We need a holder for the stop bolt that ends the return stroke of a small slide table. It goes on the rear end of the aluminium body. Measure from that end face, the body's centre line and its base; left is as seen looking out from the body.

- Body: 46 mm wide, with M3 threads 7 mm deep, 13.2 mm up, on the centre line and 19.8 mm to the left.
- Bolt: M8x1, 22 mm long, 16.5 mm to the left and 24 mm up, parallel to the travel. Its tip must be adjustable from 2 to 7 mm in front of the end face. A lock nut 3.5 mm thick and 12 mm across flats goes on behind.
- Two sensor leads, 2.7 mm thick, leave the end face 20.9 mm to the right, 5.3 and 11.7 mm up. They come down, cross behind the body on the machine's surface and must not be pinched.

The table hits the bolt with 800 N, which pulls the holder away from the body. Volume is 1,000 a year.

The blow acts 24 mm up and the screws sit at 13.2 mm, so the holder pries about its lower edge, 3 mm up. The screws together see 800 x 21 / 10.2 = 1,650 N. The left one is nearest the bolt and takes about 1,400 N, or 270 MPa in an M3. That is the part's weak point and needs a test.

I mill it from 42CrMo4, 9 mm thick. With the tip 7 mm forward, 6 mm of bolt still stands out behind, enough for the nut.

A wide foot carries the screws, and a post 13 mm wide rises to 30 mm around the thread, with 2.5 mm of steel on each side. A 3.3 mm radius joins them where the bending is highest. The foot starts 3 mm above the base, so the leads pass under.

The left counterbore would leave a 0.25 mm skin at the edge, so it is milled open to the side. The foot's far end is bevelled, so that the leads have room to come down and turn under it.

CAD program (FreeCAD, mm):

```python
"""Rear bracket."""

import FreeCAD as App
import Part
from FreeCAD import Vector

CLEAR = {2: 2.2, 2.5: 2.9, 3: 3.4, 4: 4.5}  # ISO 273
SINK = {3: 5.9, 4: 7.4}  # counterbores
BODY_W = 46
BRACKET_T, BRACKET_TOP, BRACKET_CHAMFER = 9, 30, 3.3
STOP_D = 8
STOP_Z = 24
REAR_POST_Y, REAR_FOOT_Z, REAR_FOOT_Y = -10, (3, 17.5), 14.5
REAR_BEVEL_Y, REAR_TOE = 4, 2.5
REAR_SCREWS, REAR_SINK = [(y, 13.2) for y in (-19.8, 0)], 3  # one on each side of the stopper's line
REAR_STOP_Y = (REAR_POST_Y - BODY_W / 2) / 2
X = Vector(1, 0, 0)
Z = Vector(0, 0, 1)


def hole(d, depth, into, at):
    return Part.makeCylinder(d / 2, depth, Vector(*at), into)


def sunk(size, wall, depth, into, at):
    """Clearance holes with a counterbore for a cap screw."""
    return [hole(d, h, into, p) for d, h in ((CLEAR[size], wall), (SINK[size], depth)) for p in at]


REAR_HOLES = [
    hole(STOP_D, BRACKET_T, X, (-BRACKET_T, REAR_STOP_Y, STOP_Z)),
    *sunk(3, BRACKET_T, REAR_SINK, X, [(-BRACKET_T, *p) for p in REAR_SCREWS]),
]


def block(xs, ys, zs):
    """A box between two values on each axis."""
    return Part.makeBox(xs[1] - xs[0], ys[1] - ys[0], zs[1] - zs[0], Vector(xs[0], ys[0], zs[0]))


def outline(points):
    return Part.Face(Part.makePolygon(points + points[:1]))


near, (foot, knee) = -BODY_W / 2, REAR_FOOT_Z
side = [(near, foot), (REAR_FOOT_Y, foot), (REAR_FOOT_Y, knee), (REAR_POST_Y, knee), (REAR_POST_Y, BRACKET_TOP),
        (near + BRACKET_CHAMFER, BRACKET_TOP), (near, BRACKET_TOP - BRACKET_CHAMFER)]
bracket = outline([Vector(0, y, z) for y, z in side]).extrude(X * -BRACKET_T)
corner = Vector(-BRACKET_T / 2, REAR_POST_Y, knee)
bracket = bracket.makeFillet(BRACKET_CHAMFER, [e for e in bracket.Edges if (e.CenterOfMass - corner).Length < 0.01])
bevel = [(-BRACKET_T, REAR_BEVEL_Y), (-REAR_TOE, REAR_FOOT_Y), (-BRACKET_T, REAR_FOOT_Y)]
bracket = bracket.cut(outline([Vector(x, y, 0) for x, y in bevel]).extrude(Z * BRACKET_TOP))
for tool in REAR_HOLES:
    bracket = bracket.cut(tool)
y, z = REAR_SCREWS[0]  # this counterbore opens to the side
bracket = bracket.cut(block((-BRACKET_T, REAR_SINK - BRACKET_T), (near, y), (z - SINK[3] / 2, z + SINK[3] / 2)))

result = bracket.removeSplitter()
Part.show(result)
```
